- A toy ball rolls because its inner core hangs heavy side down. This part supplies the heaviness.
- Datum: ball centre, z forwards along the horizontal drive axis, y up, in mm.
- Needed: a mass moment of at least 70 g mm below the axis, from no more than 9 g.
- Its own mass centre lies within 1 mm of z −0.7, so that the ball's axis rests level.
- Room: inside a bowl of 16.75 radius, below a rib at y −5.4, and outside a motor housing that reaches 11.6 from the axis.
- It rests on two ribs at z −4.7. Two more ribs close the pocket at z 3.4.
- Load: its own weight, and knocks when the ball falls 0.8 m. Dry, indoors.
- 200,000 a year, at toy cost.

The moment has to come from little mass, so the metal belongs as far below the axis as the bowl allows. That makes an arc round the motor, from 11.8 mm radius out to about 16.3 mm and cut off at y −5.5.

It is 8 mm deep along the axis, from z −4.7 to 3.3, which centres it close to the required −0.7. The volume is about 1,100 mm³. In zinc that is 7.3 g with its centre 11.2 mm down, or 82 g mm.

Zinc die casting gives the curved shape in one shot. Steel would be somewhat denser, but the arc would have to be cut or forged. The sides have 1.5 degree draft and narrow towards the rear, so the casting leaves the die and drops easily into its pocket. The corners have 0.6 mm rounds and the rear edges a 0.3 mm chamfer.

CAD program (CadQuery, mm):

```python
"""Ballast."""

import math
import cadquery as cq

lead_in = 0.3
ballast_r, ballast_top_y, ballast_draft, ballast_corner = (11.8, 16.6), -5.5, 1.5, 0.6
ballast_back, ballast_front = -4.7, 3.3  # it balances the ball along its axis, so that the axis lies level
ballast_rim = math.sqrt(ballast_r[1] ** 2 - ballast_front**2)


def across(radius, offset):
    """On a sphere about the centre: the distance from the axis at a height, or the height at a distance."""
    return math.sqrt(radius**2 - offset**2)


def lean(height, angle):
    """How far a drafted wall leans over that height."""
    return abs(height) * math.tan(math.radians(angle))


inner, outer = ballast_r
taper = lean(ballast_front - ballast_back, ballast_draft)
arc_end = -across(outer, ballast_rim - taper)
arc_middle = (ballast_back + arc_end) / 2

# everything beyond the drafted top of the ballast is cut away
below_top = (
    cq.Workplane(cq.Plane((0, ballast_top_y, ballast_front), (1, 0, 0), (0, -1, lean(1, ballast_draft))))
    .rect(40, 40)
    .extrude(20)
)

ballast = (
    cq.Workplane("YZ")
    .moveTo(inner, ballast_front)
    .lineTo(inner + taper, ballast_back)
    .lineTo(across(outer, ballast_back), ballast_back)
    .threePointArc((across(outer, arc_middle), arc_middle), (ballast_rim - taper, arc_end))
    .lineTo(ballast_rim, ballast_front)
    .close()
    .revolve(360, (0, 0), (0, 1))
    .intersect(below_top)
)
ballast = ballast.edges().filter(lambda edge: edge.BoundingBox().zlen > 1).fillet(ballast_corner)
ballast = ballast.faces("<Z").edges().chamfer(lead_in)

result = ballast
```
